Design the tread for the two drive wheels of a household floor robot, 100,000 a year. The axle runs 35 mm above the floor. The tread sits on an acetal hub 60 mm across and 17 mm wide. The hub carries a ring rib on its middle plane, 2 mm wide and 1.5 mm high, and twelve cross ribs, 1.8 mm wide and 0.9 mm high, which stop 2 mm short of each edge. A wheel carries 16 N in use and 116 N if someone leans on the robot, and its motor can pull with 0.6 N·m. It must grip wood, wet tile, carpet and the edges of 8 mm sills without marking them.

TPU grips, wears well and can be moulded straight over the hub. It does not bond to acetal, so the hub's ribs have to hold it. At 0.6 N·m the rim passes 0.6 / 0.03 = 20 N to the twelve cross ribs, under 2 N each, while the ring rib stops the tread from walking off sideways.

The outside is 35 mm in radius at the middle and falls 0.2 mm toward the edges, then is bevelled to 34 mm, so that the wheel scrubs less in a turn.

Two rows of 24 blocks catch on sills and pile. The grooves are 2 mm deep and widen outward, and the rows are staggered by half a pitch, so that one row always has a block down. They stop 0.6 mm short of the middle plane on each side. The tool parts there, and each half draws its own row without slides.

CAD program (CadQuery, mm):

```python
"""Tyre. Two staggered rows of tread blocks, moulded over the hub.

The axle is the z axis, which points away from the robot's middle. z = 0 is the face of the gear case
beside the wheel, 1.2 mm beyond the tyre's outer edge."""

import cadquery as cq

DRAFT = 0.6
WHEEL_R, TYRE_W, TRACK, RIM_R, TREAD_BLOCKS, TREAD_DEPTH = 35, 17, 225, 30, 24, 2
ARM_Y = 122.2

TYRE_OUT = ARM_Y - TRACK / 2 - TYRE_W / 2  # gap from z = 0 to the tyre's outer edge
TYRE_NEAR, TYRE_MIDDLE, TYRE_FAR = -TYRE_OUT, -TYRE_OUT - TYRE_W / 2, -TYRE_OUT - TYRE_W

middle, step = TYRE_MIDDLE, 360 / TREAD_BLOCKS

tyre = (
    cq.Workplane("XZ")
    .polyline([
        (0, TYRE_NEAR),
        (WHEEL_R - 1, TYRE_NEAR),
        (WHEEL_R - 0.2, TYRE_NEAR - 0.8),
        (WHEEL_R, middle),
        (WHEEL_R - 0.2, TYRE_FAR + 0.8),
        (WHEEL_R - 1, TYRE_FAR),
        (0, TYRE_FAR),
    ])
    .close()
    .revolve(360, (0, 0, 0), (0, 1, 0))
)

# The grooves narrow from the tyre's edges toward its middle.
far_groove = (
    cq.Workplane("XY", origin=(0, 0, TYRE_FAR))
    .polyline([
        (WHEEL_R - TREAD_DEPTH, -1.1),
        (WHEEL_R + 1, -1.8),
        (WHEEL_R + 1, 1.8),
        (WHEEL_R - TREAD_DEPTH, 1.1),
    ])
    .close()
    .extrude(TYRE_W / 2 - 0.6, taper=DRAFT)
)
near_groove = far_groove.mirror("XY", (0, 0, middle))
for groove, phase in ((near_groove, 0.25), (far_groove, 0.75)):
    grooves = cq.Workplane("XY").newObject([
        groove.val().rotate(cq.Vector(0, 0, 0), cq.Vector(0, 0, 1), step * (k + phase))
        for k in range(TREAD_BLOCKS)
    ])
    tyre = tyre.cut(grooves)

# The hub's outside. Cross ribs key the tread against turning, a ring rib against sliding off.
hub_middle = cq.Workplane("XY", origin=(0, 0, middle))
keys = (
    hub_middle
    .polarArray(RIM_R - 0.05, 0, 360, 12)
    .rect(1.9, 1.8)
    .extrude(TYRE_W / 2 - 2, taper=DRAFT)
)
half_rim = hub_middle.circle(RIM_R).extrude(TYRE_W / 2, taper=DRAFT).union(keys)
ring = hub_middle.circle(RIM_R + 1.5).extrude(1, both=True)

result = tyre.cut(half_rim).cut(half_rim.mirror("XY", (0, 0, middle))).cut(ring)
```
